Needed at 20,000 a year, this plug permanently closes the outer end of a solenoid's steel tube against mineral oil at up to 210 bar, guides a hand-override pin and anchors the nut that holds the coil. The tube's end face is the datum: the tube is 24 mm in bore and 30 mm outside there, and the nut's M30 x 1.5 thread runs from 9.5 to 20.4 mm outward. The 5.95 mm pin carries a 3.5 x 1.5 mm O-ring, is put in from inside, stops with its 10 mm head 6 mm inside the tube, ends 19 mm outside the datum, where it must be safe from knocks, and moves 7.3 mm inward; a coil with a 31.3 mm bore has to slide over the plug.

Pressure pushes the plug outward with 21 × π/4 × 24² = 9.5 kN. A laser weld through the whole 3 mm wall takes it: 9,500 / 254 mm² = 37 MPa, against a yield of 225 for bar of this thickness. That asks for a weldable steel, so I turn the plug from mild steel bar without lead.

- **Spigot:** 23.97 mm across and 6 mm long, it centres the plug in the tube and backs the weld.
- **Shoulder:** 30 mm across, it meets the tube in a square butt of equal diameter.
- **Thread:** M30 x 1.5 up to the outer face at 19.5 mm. A 27.8 mm relief behind it gives the threading tool room to run out, and a 30° ramp from there leads the coil on.
- **Bore:** reamed to 6 mm for the pin. A 0.5 mm chamfer at the inner end keeps the O-ring from being cut as it enters.

The pin's end lies 0.5 mm below the outer face.

The part in build123d (millimetres):

```python
"""End plug."""

from math import radians, tan
from build123d import *

LEAD_IN = 30  # degrees to the axis, of the ramp that leads the coil on
TUBE_D = 31
TUBE_BORE = 24
THREAD_LEAD = 1
EDGE = 0.5
RELIEF_L = 3
END_L, END_IN, END_COLLAR, END_THREAD, END_RELIEF = 19.5, 6, 6, 30, 27.8  # M30 x 1.5
SEAM_D = END_THREAD
SPIGOT_D = TUBE_BORE - 0.03
SEAM_RAMP, END_RAMP = [step / 2 / tan(radians(LEAD_IN)) for step in (TUBE_D - SEAM_D, SEAM_D - END_RELIEF)]
OVERRIDE_BORE = 6
DRAFT = 0.5
BOTTOM = (Align.CENTER, Align.CENTER, Align.MIN)


def rod(d, z0, z1, mode=Mode.ADD):
    """A cylinder on the z axis of the part being built."""
    with Locations((0, 0, z0)):
        Cylinder(d / 2, z1 - z0, align=BOTTOM, mode=mode)


def drafted(d, z0, z1, mode=Mode.ADD, draft=DRAFT):
    """The same, narrowing from z0 toward z1."""
    with Locations(Plane((0, 0, z0), z_dir=(0, 0, z1 - z0))):
        Cone(d / 2, d / 2 - abs(z1 - z0) * tan(radians(draft)), abs(z1 - z0), align=BOTTOM, mode=mode)


def rims(part, *places):
    """The round edges at each (diameter, z)."""
    return [e for e in part.edges().filter_by(GeomType.CIRCLE) for d, z in places
            if abs(e.radius - d / 2) < 1e-3 and (e.arc_center - Vector(0, 0, z)).length < 1e-3]


with BuildPart() as part:
    rod(SPIGOT_D, -END_IN, 0)
    rod(SEAM_D, 0, END_COLLAR - END_RAMP)
    drafted(SEAM_D, END_COLLAR - END_RAMP, END_COLLAR, draft=LEAD_IN)
    rod(END_RELIEF, END_COLLAR, END_COLLAR + RELIEF_L)
    rod(END_THREAD, END_COLLAR + RELIEF_L, END_L)
    Hole(OVERRIDE_BORE / 2)
    chamfer(rims(part, (END_THREAD, END_L)), THREAD_LEAD)
    chamfer(rims(part, (OVERRIDE_BORE, -END_IN)), EDGE)  # lead-in for the O-ring

result = part.part
```
